We need the former that carries all the windings of a 63 VA mains transformer, 20,000 a year.

It slides onto a laminated centre leg 28 mm wide and 36 mm thick, which may hold one 0.5 mm sheet too many. The window on each side of the leg is 14 mm wide and 42 mm high. Measured from the leg's middle, there is room for 33.4 mm in front and 35.5 mm behind. Between 29 and 30.5 mm behind, it must pass through an opening 48 mm wide and 44 mm high.

The windings need at least 38 mm of length and are 11.8 mm thick, a tenth more in front. The mains windings are the inner 7.6 mm. Their six leads leave at the top; the five leads of the outer layers leave at the bottom. Leads are about 1.5 mm thick in their sleeves. The finished coil is varnished in an oven and runs at up to 130 °C.

The window decides almost everything: 14 mm less 11.8 mm of winding leaves 2.2 mm for the tube wall and all clearances. I mould the bobbin in flame-retardant PA6 with 30% glass, which stays stiff in thin walls when hot.

- **Tube:** its outside stands 1.6 mm off the leg, with a wall of roughly 1 to 1.5 mm.
- **Bore:** 28.4 × 36.6 mm in the middle, drafted to 28.8 × 37 mm at the ends, so it takes the extra sheet. A short flare leads the stack in.
- **Flanges:** 41.4 mm over both, with 38.6 mm between them. They are 1.4 mm thick and thin out to front and rear, as draft for the two mould halves. Their rims clear the outer legs by 0.4 mm.
- **Lead slots:** six in each flange, 2.2 mm wide. The upper ones are closed and end where the mains windings end, which keeps those leads away from the outer layers. The lower ones are open at the rim, so leads slip in from outside.

The part in CadQuery (millimetres):

```python
"""Bobbin. EI 84 bobbin with one chamber; the mains leads leave through its top flange, all others through the bottom one."""

from itertools import accumulate, pairwise
import cadquery as cq

DRAFT = 0.6
UNIT = 14
STACK = 36
BOBBIN_Z = 20.7
BOBBIN_FLANGE = 1.4
BORE_PLAY = (0.4, 0.5)
TUBE = 1.6
RIM = 13.6
SWELL = 0.1
CHAMBER_Z = BOBBIN_Z - BOBBIN_FLANGE
LAYERS = {"Inner primary": 5.4, "Outer primary": 2.2, "Primary wrap": 0.4, "Screen": 0.1, "Screen wrap": 0.2,
          "Inner secondary": 1.6, "Secondary wrap": 0.1, "Outer secondary": 1.6, "Shroud": 0.2}
BUILD = dict(zip(LAYERS, pairwise(accumulate(LAYERS.values(), initial=TUBE))))
LEAD_X, LEAD_SLOT = (-12.5, -7.5, -2.5, 2.5, 7.5, 12.5), 2.2


def both_sides(half):
    """A whole outline from its right half; a corner is (x, y)."""
    return half + [(-x, y) for x, y in reversed(half)]


def ahead(build):
    """How far that build lies in front of the core's middle."""
    return STACK / 2 + (1 + SWELL) * build


def chamber():
    """The room between the bobbin's flanges, with its draft."""
    return (
        cq.Workplane("YZ", origin=(-2 * UNIT, 0, 0))
        .polyline([(0, -CHAMBER_Z), (35, -CHAMBER_Z - 0.35), (35, CHAMBER_Z + 0.35),
                   (0, CHAMBER_Z), (-35, CHAMBER_Z + 0.35), (-35, -CHAMBER_Z - 0.35)])
        .close()
        .extrude(4 * UNIT)
    )


def drafted(build, lean):
    x = UNIT + build
    return (
        cq.Workplane("XY", origin=(0, 0, -BOBBIN_Z))
        .polyline(both_sides([(x - lean, -ahead(build)), (x, 0), (x - lean, STACK / 2 + build)]))
        .close()
        .extrude(2 * BOBBIN_Z)
        .edges("|Z and (<Y or >Y)")
        .fillet(build - lean)
    )


room = chamber()
bobbin = drafted(RIM, 0.3).cut(room).union(drafted(TUBE, 0.2))

for end in (1, -1):
    for flare, length, taper in ((0, BOBBIN_Z, DRAFT), (0.4, 1, 30)):  # the bore takes one sheet too many, and has a lead-in
        bore = (
            cq.Workplane("XY", origin=(0, 0, end * BOBBIN_Z))
            .rect(2 * (UNIT + BORE_PLAY[0] + flare), STACK + 2 * (BORE_PLAY[1] + flare))
            .extrude(-end * length, taper=taper)
        )
        bobbin = bobbin.cut(bore)

for z, inner, outer in ((CHAMBER_Z, TUBE + 0.1, BUILD["Outer primary"][1]), (-BOBBIN_Z, BUILD["Screen"][0] - 1, RIM + 2)):
    slots = (
        cq.Workplane("XY", origin=(0, 0, z))
        .pushPoints([(x, -ahead((inner + outer) / 2)) for x in LEAD_X])
        .slot2D(ahead(outer) - ahead(inner), LEAD_SLOT, 90)
        .extrude(BOBBIN_FLANGE)
    )
    bobbin = bobbin.cut(slots)

result = bobbin
```
